The upper end of a robot's cast arm is open on one side, so that fitters can reach the elbow joint's screws and the cables. We need something to close it. Measure from the elbow axis, with "down" along the arm.

1. The casting's flat rim is a half round of 74 mm radius about the axis, and runs straight down, 148 mm wide, to 190 mm, where the casting steps up by 3 mm.
2. The opening inside the rim is 132 mm wide.
3. M6 threads lie at ±59 across and 167 down, ±59 and 77 down, and ±40 and 43 up.
4. A grease outlet with a 9 mm hexagon ends level with the rim, 51 mm to the left and 3 mm up. It must be reached without opening the arm.
5. Weld spatter and dust; a hand may lean on it with 200 N.
6. 500 a year.

Nothing here needs a formed shape: the rim is flat and the load is a hand. A flat plate of 5052 aluminium, laser-cut and tumbled to break its edges, does the job, and spatter doesn't burn through it as it can through plastic.

The plate is 3 mm thick. Over the 132 mm opening, 200 N in the middle bends it by about 0.0165 x 200 x 132² / 173,000 = 0.3 mm.

The outline follows the rim 0.5 to 1 mm inside its edge: a 73.5 mm radius, 147 mm wide and 262.5 mm long. So it never overhangs the casting. Six 6.6 mm holes take the M6 screws. A 12 mm hole over the grease outlet clears the hexagon, which is 10.4 mm across its corners. Alone, it would leave a gap of 0.8 to 1.5 mm round the hexagon, and dust and fine spatter could get through to the cables. So a self-adhesive ring of silicone sponge, 8 mm inside, 20 mm outside and 3 mm thick, is stuck under the hole, and the hexagon pushes through it. The ring reaches 61 mm to the left, 5 mm short of the opening's edge, so it doesn't keep the plate off the rim.

CAD program (CadQuery, mm):

```python
"""Upper arm cover, seen from outside, with its back on z = 0.

The origin is on the axis of the arm's lower joint: the elbow axis is at y = 800, and down the arm is -Y.
"""

import cadquery as cq

ARM_LENGTH = 800
CLEARANCE = {3: 3.4, 4: 4.5, 5: 5.5, 6: 6.6, 8: 9, 10: 11, 16: 18}

J3_REDUCER_DRAIN = (3, -51)
ARM_HALF = 74
COVER_THICK = 3
UPPER_COVER_END = 610
UPPER_COVER_SCREWS = [(side * w, s) for w, s in ((59, 633), (59, 723), (40, 843)) for side in (-1, 1)]
UPPER_GREASE_HOLE = (J3_REDUCER_DRAIN[1], ARM_LENGTH + J3_REDUCER_DRAIN[0], 12)  # across, along, diameter


def arm_end(radius, centre, corners):
    """A half round about a joint, continued by corners (half width, place along the arm) on both sides."""
    way = -1 if corners[0][1] > centre else 1
    side = [(-way * w, s) for w, s in [(radius, centre), *corners]]
    return (
        cq.Workplane("XY")
        .polyline([*side, *[(-w, s) for w, s in reversed(side)]])
        .threePointArc((0, centre + way * radius), side[0])
        .close()
    )


shape = arm_end(ARM_HALF - 0.5, ARM_LENGTH, [(ARM_HALF - 0.5, UPPER_COVER_END + 1)])
screws = UPPER_COVER_SCREWS
screw = 6
grease = UPPER_GREASE_HOLE  # a self-adhesive sponge ring, 8 x 20 x 3, is stuck under it

cover = (
    shape
    .pushPoints(screws)
    .circle(CLEARANCE[screw] / 2)
    .pushPoints([grease[:2]])
    .circle(grease[2] / 2)
    .extrude(COVER_THICK)
)

result = cover
```
